- Job: close the crown of a drone's pod between its top hatch and the wing's opening, and hold the hatch's single screw.
- Datum: the piece's rear edge, at the top of the crown. The next shell joins the front shell in the same plane, but ends 53 mm under the crown, where the wing's opening begins.
- The hatch's rear edge is 49 mm ahead. Its M3 screw is 80 mm ahead, on the centreline.
- The hatch is 1.2 mm thick and lies on foam that must be squeezed from 2.4 to 1.6 mm.
- The wing's fairing laps the last 28 mm, 1 mm above the crown. It is held by an M3 screw 20 mm ahead, and sealed by a foam strip that is stuck to the crown 5 to 13 mm ahead.
- Below, it is bonded to the front shell on a level plane 22 mm under the crown, where the pod is about 122 mm wide.
- A bulkhead is bonded under it, 7 to 10 mm ahead.
- A hand may press on the hatch with 20 N. Rain runs over the joint.
- 40 a year.

The screw lies 31 mm inside the hatch's edge, so the piece needs an arm that reaches under the hatch. That arm, the curved crown and the sealing ledge make one sintered PA12 part.

The arm is 18 mm wide and ends 9 mm past the screw. A rib under it, 10 mm wide and 6 mm deep, carries the bending. With 20 N at the screw, 24 mm from the ledge, the rib alone sees 480 N mm / 60 mm³ = 8 MPa.

The ledge lies 2.8 mm under the outer surface, which is the hatch plus the squeezed foam. The screw's boss comes up through the foam and stops the hatch, so tightening can't crush the seal. Both bosses take melted-in M3 inserts.

Behind the hatch the crown is 4 mm thick. Over the last 15 mm it thins to 2.4 mm, to let in the bulkhead.

The part in build123d (millimetres):

```python
"""Hatch bridge, built in the pod's axes: the nose points to -y, z is up, and the datum lies at y = -128, z = 400.6."""

import math
from bisect import bisect
from functools import cache
from build123d import *

RIGHT, LEFT = SIDES = (-1, 1)
BOND = 0.18
THICK = 3
FIN_PITCH = 7.5
HEAT_PLATE, HEAT_SCREWS = (40, 86, 5), (4 * FIN_PITCH, 76)
WING_LE = -126
WALL = 1.2
BAND_WALL = 2.4
BAND = 14
COLLAR = 6
POD_NOSE, POD_TAIL, POD_TIP_Z, POD_FULLNESS = -530, 606, (294, 283), 2.4
POD_ROWS = [(-516, 38, 256, 333), (-478, 63, 221, 361), (-415, 75, 206, 378), (-300, 84, 193, 394), (-160, 88, 186, 400), (-90, 89, 185, 401), (0, 88, 184, 397),
            (150, 83, 183, 382), (300, 71, 182, 362), (420, 56, 191, 345), (520, 41, 216, 328), (582, 29, 238, 319), (600, 17, 259, 305)]  # station, half width, belly, spine
NOSE_SEAM = -415
BODY_JOINT = -128
CROWN_Z = 378.5
HATCH_FRONT, HATCH_BACK = (-381, 366), (-177, 378)
HATCH_SCREW_Y = -208
GASKET = 1.6
LEDGE = 7
HATCH_HALF = (41, 49)
TAB = 18
TAB_RIB = 44
FORE_HOOP_Y = -275
HOOP_INSET = 4.5
SADDLE_GAP = 1
SADDLE_SCREWS = [(-148, 36), (-148, 90), (-148, 144), (162, 90)]  # station, angle round the pod
DRAIN_D = 4
FORE_DRAINS = (-280, -192, -146)
RING_THICK = 1.21
RING_INSET = 1.7
FRONT_BULKHEAD_Y = -138
TAIL_BULKHEAD_Y = 415
RECEIVER = (20, 40, 8)
RADIO_PLATE = (HEAT_PLATE[0], 110, HEAT_PLATE[2])
RADIO_PLATE_SCREWS = (HEAT_SCREWS[0], 100)
RADIO_LEDGE = 3
RADIO_AT = Pos(0, -345, 202.5) * Rot(-6, 0, 0)
RECEIVER_AT = Pos(0, -240, 204)
SWITCH_AT = (-300, 0)
SWITCH_WELL = 2
SWITCH_PAD = 2
PANEL_THREAD = 12
LEG_SPLAY, LEG_FOOT_X = 29, 168
SOCKET, SOCKET_WALL, TANG_PLAY = (15, 50), 2, 0.15  # box tube
LEG_SOCKET_AT = 242
LEG_SOCKET_SUNK = 2
FIN_SOCKET_AT = 208
ON_BASE = (Align.CENTER, Align.CENTER, Align.MIN)
HANGING = (Align.CENTER, Align.CENTER, Align.MAX)
DOWN = (0, 0, -1)


def facing(origin, way, across=None):
    return Location(Plane(origin, x_dir=across, z_dir=way))


def station(y):
    """The plane across the aircraft at y; its normal points forward."""
    return Plane.XZ.offset(-y)


def pairs(*spots):
    return [(side * x, y) for x, y in spots for side in SIDES]


def corners(width, length, y=0):
    return pairs((width / 2, y - length / 2), (width / 2, y + length / 2))


def blend(xs, ys, x):
    """A smooth curve through the points (xs, ys) that never overshoots them."""
    steps = [b - a for a, b in zip(xs, xs[1:])]
    rates = [(b - a) / h for a, b, h in zip(ys, ys[1:], steps)]
    slopes = [rates[0], *(3 * (g + h) / ((2 * h + g) / p + (h + 2 * g) / q) if p * q > 0 else 0 for p, q, g, h in zip(rates, rates[1:], steps, steps[1:])), rates[-1]]
    k = min(max(bisect(xs, x) - 1, 0), len(steps) - 1)
    t, h = (x - xs[k]) / steps[k], steps[k]
    return (1 + 2 * t) * (1 - t) ** 2 * ys[k] + t * (1 - t) ** 2 * h * slopes[k] + t * t * (3 - 2 * t) * ys[k + 1] + t * t * (t - 1) * h * slopes[k + 1]


def faired(rows, count):
    """Rows at even steps along the outline that the given rows describe."""
    run = [0]
    for a, b in zip(rows, rows[1:]):
        run.append(run[-1] + math.hypot(b[0] - a[0], max(abs(v - u) for u, v in zip(a[1:], b[1:]))))
    return [[blend(run, column, run[-1] * k / count) for column in zip(*rows)] for k in range(count + 1)]


def pod_turn(y):
    return math.acos(1 - 2 * (y - POD_NOSE) / (POD_TAIL - POD_NOSE))


def pod_station(turn):
    return POD_NOSE + (POD_TAIL - POD_NOSE) * (1 - math.cos(turn)) / 2


@cache
def pod_lines(inset):
    """Side line, belly line and spine of the pod, inset from the paint."""
    turns, lines = [0, *(pod_turn(row[0]) for row in POD_ROWS), math.pi], []
    for column, ends, outward in ((1, (0, 0), 1), (2, POD_TIP_Z, -1), (3, POD_TIP_Z, 1)):
        sizes = [ends[0], *(row[column] for row in POD_ROWS), ends[1]]
        point = lambda turn: Vector(pod_station(turn), blend(turns, sizes, turn))
        line = []
        for turn in (math.pi * k / 160 for k in range(161)):
            way = (point(turn + 0.001) - point(turn - 0.001)).normalized()
            line.append(point(turn) + Vector(way.Y, -way.X) * inset * outward)
        lines.append(([p.X for p in line], [p.Y for p in line]))
    return lines


@cache
def pod_size(y, inset=0):
    return [blend(*line, y) for line in pod_lines(inset)]


def pod_point(y, angle, inset=0):
    half, belly, spine = pod_size(y, inset)
    c, s = math.cos(math.radians(angle)), math.sin(math.radians(angle))
    r = (abs(c) ** POD_FULLNESS + abs(s) ** POD_FULLNESS) ** (-1 / POD_FULLNESS)
    return Vector(half * r * c, y, (spine + belly) / 2 + (spine - belly) / 2 * r * s)


def on_pod(y, angle, inset=0):
    """A place on the pod's skin, with z pointing out of it and y running aft."""
    along, around = pod_point(y + 1, angle) - pod_point(y - 1, angle), pod_point(y, angle + 1) - pod_point(y, angle - 1)
    out = along.cross(around).normalized()
    return facing(pod_point(y, angle, inset), out, along.cross(out))


def pod_outline(y, inset=0):
    points = [pod_point(y, 18 * k - 63, inset) for k in range(20)]
    return Face(Wire([Edge.make_spline([(p.X, p.Z) for p in points], periodic=True, parameters=list(range(21)))]))


@cache
def pod_body(inset, front=None, back=None):
    """The pod between two stations; an end that is left out is the closed nose or tail."""
    a, b = pod_turn(front or POD_NOSE + inset + 0.1), pod_turn(back or POD_TAIL - inset - 0.2)
    rows = [(y := pod_station(a + (b - a) * k / 60), *pod_size(y, inset)) for k in range(61)]
    return Solid.make_loft([station(y) * pod_outline(y, inset).outer_wire() for y, *_ in faired(rows, 14 if front and back else 18)])


def pod_prism(y, inset, front, back):
    """The pod's section at y, drawn straight between two stations."""
    return Solid.extrude(station(front) * pod_outline(y, inset), (0, back - front, 0))


def side_prism(face):
    """A side view drawn right through the pod."""
    with BuildPart() as prism:
        extrude(Plane.YZ * face, 120, both=True)
    return prism.part


def hatch_side(grow, back=None):
    (y0, z0), (y1, z1) = HATCH_FRONT, (back - grow, CROWN_Z) if back else HATCH_BACK
    with BuildSketch() as view:
        Polygon((y0 - grow, z0 - grow), (y1 + grow, z1 - grow), (y1 + grow, 420), (y0 - grow, 420), align=None)
    return side_prism(view.sketch)


def hatch_opening(grow):
    front, back = HATCH_FRONT[0] + LEDGE - grow, HATCH_BACK[0] - LEDGE + grow
    narrow, wide = (half + grow for half in HATCH_HALF)
    with BuildPart() as opening:
        with BuildSketch(Plane.XY.offset(340)) as plan:
            Polygon((narrow, front), (wide, (front + back) / 2), (wide, back), (-wide, back), (-wide, (front + back) / 2), (-narrow, front), align=None)
            fillet(plan.vertices(), 5)
            with Locations((0, back)):
                SlotCenterToCenter(2 * (back - HATCH_SCREW_Y), TAB - 2 * grow, rotation=90, mode=Mode.SUBTRACT)
        extrude(amount=80)
    return opening.part


def drains(stations):
    with BuildPart() as holes:
        with Locations(*[pod_point(y, -90) for y in stations]):
            Cylinder(DRAIN_D / 2, 6)
    return holes.part


HATCH_BODY = (HATCH_FRONT[0] - 15, HATCH_BACK[0] + 15)
LEG_PLACES = [Pos(side * LEG_FOOT_X, 0, 0) * Rot(0, -side * LEG_SPLAY, 0) for side in SIDES]
LEG_SOCKET_Y, FIN_SOCKET_Y = FRONT_BULKHEAD_Y + LEG_SOCKET_SUNK - SOCKET[1] / 2, TAIL_BULKHEAD_Y + THICK + SOCKET[1] / 2
SOCKET_PLACES = [*(place * Pos(0, LEG_SOCKET_Y, LEG_SOCKET_AT) for place in LEG_PLACES), Pos(0, FIN_SOCKET_Y, FIN_SOCKET_AT) * Rot(0, 0, 180)]
TANG = [size - 2 * (SOCKET_WALL + TANG_PLAY) for size in SOCKET]
SADDLE_SEATS = [on_pod(*spot) * Pos(0, 0, SADDLE_GAP - 0.1) for spot in SADDLE_SCREWS]
HATCH_SEAT = on_pod(HATCH_SCREW_Y, 90) * Pos(0, 0, -WALL - 0.2)
RADIO_SPOTS = [RADIO_AT * facing((x, y, 0), DOWN) for x, y in corners(*RADIO_PLATE_SCREWS)]
SWITCH_SEAT = on_pod(*SWITCH_AT) * Pos(0, 0, -SWITCH_WELL)


def tang_slot(place):
    with BuildPart() as slot:
        with Locations(place * Pos(0, 0, -1)):
            Box(TANG[0] + 0.6, TANG[1] + 0.8, 25, align=HANGING)
    return slot.part


def plinth(place, size):
    """A bridge on the belly that the command receiver is stuck to."""
    with BuildPart() as bridge:
        with Locations(place):
            Box(size[0] + 2 * WALL, size[1], 25, align=HANGING)
        with Locations(place * Pos(0, 0, -WALL)):
            Box(size[0], size[1], 25, align=HANGING, mode=Mode.SUBTRACT)
    return bridge.part


def radio_well():
    """The pocket in the belly that takes the radio's plate, and the window in its floor."""
    width, length, thick = RADIO_PLATE
    with BuildPart() as well:
        with Locations(RADIO_AT):
            Box(width + 0.6, length + 0.6, 2 * thick, align=HANGING)
        with BuildSketch(Plane(RADIO_AT)):
            RectangleRounded(width - 2 * RADIO_LEDGE, RADIO_PLATE_SCREWS[1] - 10, 4)
        extrude(amount=2 * WALL)
    return well.part


def hoop(y):
    return pod_prism(y, 0, y - 1, y + 1) - pod_prism(y, HOOP_INSET, y - 1, y + 1)


@cache
def fore_shell():
    screws = [*SADDLE_SEATS[:3], HATCH_SEAT]
    with BuildPart() as room:
        add(pod_body(WALL, NOSE_SEAM + COLLAR, BODY_JOINT - BAND))
        add(hatch_side(5, BODY_JOINT) - pod_body(2 * WALL + GASKET, HATCH_BODY[0], WING_LE), mode=Mode.SUBTRACT)
        add([plinth(RECEIVER_AT, RECEIVER), hoop(FORE_HOOP_Y)], mode=Mode.SUBTRACT)
        with Locations(RADIO_AT * Pos(0, 0, WALL + 0.3)):
            Box(*[size + 2 * WALL + 1 for size in RADIO_PLATE[:2]], 20, align=HANGING, mode=Mode.SUBTRACT)
    with BuildPart() as body:
        add(pod_body(0, NOSE_SEAM, BODY_JOINT))
        add(room.part, mode=Mode.SUBTRACT)
        add(hatch_side(0) - pod_body(WALL + GASKET, *HATCH_BODY), mode=Mode.SUBTRACT)
        add(hatch_opening(0), mode=Mode.SUBTRACT)
        add(pod_prism(BODY_JOINT, BAND_WALL, BODY_JOINT - BAND - 1, BODY_JOINT + 1), mode=Mode.SUBTRACT)
        add(pod_prism(NOSE_SEAM, COLLAR, NOSE_SEAM - 1, NOSE_SEAM + COLLAR + 1), mode=Mode.SUBTRACT)
        add(pod_prism(NOSE_SEAM, RING_INSET - BOND, NOSE_SEAM - 1, NOSE_SEAM + RING_THICK), mode=Mode.SUBTRACT)
        add([*(tang_slot(place) for place in SOCKET_PLACES[:2]), drains(FORE_DRAINS), radio_well()], mode=Mode.SUBTRACT)
        with Locations(HATCH_SEAT * Pos(0, TAB_RIB / 2, -GASKET - 0.5)):
            Box(10, TAB_RIB + 10, 6, align=HANGING)
        with Locations(*screws, *RADIO_SPOTS):
            Cylinder(4.5, 7, align=HANGING)
            Hole(2, 7)
        with Locations(SWITCH_SEAT * Pos(0, 0, -SWITCH_PAD)):
            Cylinder(9.5, SWITCH_PAD + SWITCH_WELL - WALL / 2, align=ON_BASE)
        with Locations(SWITCH_SEAT):
            Cylinder(7.5, 2 * SWITCH_WELL, align=ON_BASE, mode=Mode.SUBTRACT)
            Hole(PANEL_THREAD / 2 + 0.15, SWITCH_PAD)
    return body.part


def bridge_room():
    """The crown behind the hatch, with the tab for the hatch's screw."""
    with BuildPart() as room:
        with BuildSketch(Plane.XY.offset(CROWN_Z)):
            for width, front in ((200, HATCH_BACK[0] - LEDGE - 7), (TAB + 4, HATCH_SCREW_Y - TAB)):
                with Locations((0, front)):
                    Rectangle(width, 150, align=(Align.CENTER, Align.MIN))
        extrude(amount=40)
    return room.part


with BuildPart() as bridge:
    add(fore_shell())
    add(bridge_room(), mode=Mode.INTERSECT)

result = bridge.part
```
